Behind a rail-mounted heat sink, this sliding latch grips the rail's lower lip, lets the sink snap on, and is drawn back 2.8 mm with a screwdriver. It stands on a 1.2 mm steel floor; distances are from the rail's centre line and heights from the floor's top. The lip's edge is at 17.5, its rear face 3.0 high, and it may press towards the floor with 143 N, when 100 N pushes up on the sink 50 mm in front of the lips; two guide slots, 1.6 wide at 8 mm centres, run through the floor from 23.6 inwards and up through a wall (outer face at 20.15) to 3.7 high; a post 2.8 wide, from 37.5 to 38.7 and 9.1 high, is the inward stop; the sink's roof is 7.6 high as far as 37.5; and a spring, 3.8 outside, 2.6 bore, 14.5 long at rest, pushes inwards from the post, 3.0 high, with up to 18 N. Yearly need: 50,000.

Nothing here has to flex, so soft DC01 strip, 1 mm thick, will do, stamped in a progressive die. The shape is an inverted channel 9 mm wide, whose walls fall on the guide slots' centres and run with 0.3 mm of play a side.

The catches lie in the plane of the walls, so they are blanked and loaded on edge. Each takes 71.5 N; at the root, 3.5 high and up to 4.2 from the lip, that is about 147 MPa. Soft DC01 may yield from 140 MPa, so at full load the outermost fibres just give; but a rectangular section folds only at 1.5 times its yield moment, 210 MPa by the same sum, so the catches hold. A 20° wedge closes on the lip, and a ramp at 60° to the slide drives the latch back when the sink is pressed on. The heels meet the slots' ends after 2.8 mm.

A tab folded back into the channel seats the spring on its shoulders, and its 2 mm wide pin guides the coils. The post passes through a slot 4.6 long, so the heels stop first. A 0.9 mm skid runs 0.2 under the sink and stops tipping. Two upturned lugs take the screwdriver.

The model, in build123d:

```python
"""Latch slider. Origin: outer end of the walls, at the level where they stand on the frame's floor."""

from math import radians, tan
from build123d import *

LENGTH = 75
SLOT_DEPTH = 3.6
RAIL_W = 35
CATCH_REACH, CATCH_H, CATCH_ANGLE = 2, 3.8, 20  # a rail holds the slider 0.6 off its stop, against the spring
RAMP_ANGLE = 60  # from the line of the slide
FRAME_H = 5.2
FRAME_T = 1.2
POST_W = 2.8
GUIDE_H = 4.9
ROOF_Z = FRAME_H + SLOT_DEPTH
SLIDER_W, SLIDER_H, SLIDER_OUT = 9, 6.5, 3.5
SLIDER_T, SLIDER_BEND_R, SLIDER_CORNER_R, TAIL_R = 1, 0.5, 0.5, 2
LUG_W, LUG_GAP, LUG_OUT, LUG_H, LUG_ANGLE, LUG_NOTCH, LUG_WEB = 2.6, 2.4, 2.4, 3.4, 80, 1.5, 0.9
TRAVEL = 2.8
PLAY = 0.3
LIFT = 0.2
CATCH_L, WEDGE_L, THROAT_L, TIP_R, HEEL_R = 5.3, 1.6, 0.15, 0.3, 0.1
CHANNEL_L, TAB_Y, TAB_W, PIN_W, PIN_L = 18.5, 20.6, 4.4, 2, 11.2
SKID_Y, SKID_D = 10, 2
SLIDER_Y = -LENGTH / 2 - SLIDER_OUT
SKID_H = ROOF_Z - FRAME_T - SLIDER_H - LIFT
POST_SLOT_L = FRAME_T + TRAVEL + 2 * PLAY  # longer than the stroke, so that a hard pull spares the post
SPRING_FITTED = 14.5
SPRING_Z = 4.2


def bent_strip(points, thickness, radius):
    """Section of a strip bent along a middle line, with the given inside radius."""
    here, *corners = map(Vector, points)
    with BuildSketch() as section:
        with BuildLine(mode=Mode.PRIVATE) as middle:
            for corner, after in zip(corners, corners[1:]):
                way_in, way_out = (corner - here).normalized(), (after - corner).normalized()
                setback = (radius + thickness / 2) * tan(radians(way_in.get_angle(way_out) / 2))
                flat = Line(here, corner - way_in * setback)
                here = corner + way_out * setback
                TangentArc(flat @ 1, here, tangent=way_in)
            Line(here, corners[-1])
        for side in (Side.LEFT, Side.RIGHT):
            make_face(middle.wire().offset_2d(thickness / 2, side=side).edges())
    return section.sketch


def rounded_polygon(corners):
    """Face through corners (x, y, radius)."""
    with BuildSketch() as polygon:
        Polygon(*[(x, y) for x, y, _ in corners], align=None)
        for x, y, radius in corners:
            if radius:
                fillet(polygon.vertices().sort_by_distance((x, y))[0], radius)
    return polygon.sketch


def edges_at(part, points):
    """The edge that lies nearest to each point."""
    return [part.edges().sort_by_distance(point)[0] for point in points]


def slider_wall():
    """Corners (y, z, radius) of the slider's wall: tail, heel, ramp, wedge, throat, and the back that runs through the slot in the floor's upright wall."""
    tip, step, r = -SLIDER_Y - RAIL_W / 2 + CATCH_REACH, TAB_Y - PLAY, SLIDER_CORNER_R
    heel, throat, ramp = tip - CATCH_L, tip - WEDGE_L, tip - CATCH_H / tan(radians(RAMP_ANGLE))
    catch, back, top = CATCH_H - FRAME_T, GUIDE_H - LIFT - FRAME_T, SLIDER_H - SLIDER_T - SLIDER_BEND_R - r
    return [(0, 0, TAIL_R), (heel, 0, HEEL_R), (heel, -FRAME_T, TIP_R), (ramp, -FRAME_T, TIP_R), (tip, catch, TIP_R),
            (throat, catch + WEDGE_L * tan(radians(CATCH_ANGLE)), TIP_R), (throat - THROAT_L, back, TIP_R),
            (step, back, r), (CHANNEL_L, top, r)]


mid = SLIDER_T / 2
wall_x, top_z, pin_z = SLIDER_W / 2 - mid, SLIDER_H - mid, SPRING_Z - FRAME_T
seat_y = SLIDER_OUT + SPRING_FITTED
lug_y, lug_rise = mid - LUG_OUT, LUG_H - mid
with BuildPart() as slider:
    # Inverted channel, trimmed to the walls' outline
    with BuildSketch(Plane.XZ):
        add(bent_strip([(-wall_x, -FRAME_T), (-wall_x, top_z), (wall_x, top_z), (wall_x, -FRAME_T)], SLIDER_T, SLIDER_BEND_R))
    extrude(amount=-LENGTH / 2)
    with BuildSketch(Plane.YZ):
        add(rounded_polygon([*slider_wall(), (CHANNEL_L, SLIDER_H, 0), (0, SLIDER_H, 0)]))
    extrude(amount=SLIDER_W, both=True, mode=Mode.INTERSECT)
    # Two release lugs on a short web, relieved at the walls' ends
    with Locations((0, -LUG_WEB / 2, top_z)):
        Box(LUG_GAP, LUG_WEB, SLIDER_T)
    with BuildSketch(Plane.YZ.offset(LUG_GAP / 2), Plane.YZ.offset(-LUG_GAP / 2 - LUG_W)):
        add(bent_strip([(0, top_z), (lug_y, top_z), (lug_y - lug_rise / tan(radians(LUG_ANGLE)), top_z + lug_rise)], SLIDER_T, SLIDER_BEND_R))
    extrude(amount=LUG_W)
    fillet(slider.edges().group_by(Axis.Z)[-2], SLIDER_CORNER_R)
    with BuildSketch():
        with Locations((0, -mid)), GridLocations(SLIDER_W, 0, 2, 1):
            SlotOverall(2 * LUG_NOTCH, SLIDER_T)
    extrude(amount=SLIDER_H, mode=Mode.SUBTRACT)
    # Tab folded back into the channel: its shoulders seat the spring and its pin guides it
    with BuildSketch(Plane.YZ):
        add(bent_strip([(CHANNEL_L, top_z), (TAB_Y - mid, top_z), (TAB_Y - mid, pin_z), (seat_y, pin_z)], SLIDER_T, SLIDER_BEND_R))
    extrude(amount=TAB_W / 2, both=True)
    with BuildSketch(Plane.XY.offset(pin_z)) as pin:
        with Locations((0, seat_y - PIN_L / 2)):
            Rectangle(PIN_W, PIN_L)
        fillet(pin.vertices().group_by(Axis.Y)[0], SLIDER_T)
    extrude(amount=mid, both=True)
    corners = [(TAB_W / 2, CHANNEL_L, top_z), (TAB_W / 2, seat_y, pin_z), (PIN_W / 2, seat_y, pin_z)]
    fillet(edges_at(slider, [(side * x, y, z) for x, y, z in corners for side in (-1, 1)]), SLIDER_CORNER_R)
    # Slot for the post
    with BuildSketch(Plane.XY.offset(SLIDER_H)):
        with Locations((0, SLIDER_OUT - FRAME_T + POST_SLOT_L / 2)):
            RectangleRounded(POST_W + 2 * PLAY, POST_SLOT_L, PLAY)
    extrude(amount=-SLIDER_T, mode=Mode.SUBTRACT)
    # Embossed skid, which runs under the sink and keeps the slider from tipping
    for level, mode in ((SLIDER_H, Mode.ADD), (SLIDER_H - SLIDER_T, Mode.SUBTRACT)):
        with Locations((0, SKID_Y, level + SKID_H / 2)):
            Cone(SKID_D / 2 + SKID_H, SKID_D / 2, SKID_H, mode=mode)

result = slider.part
```
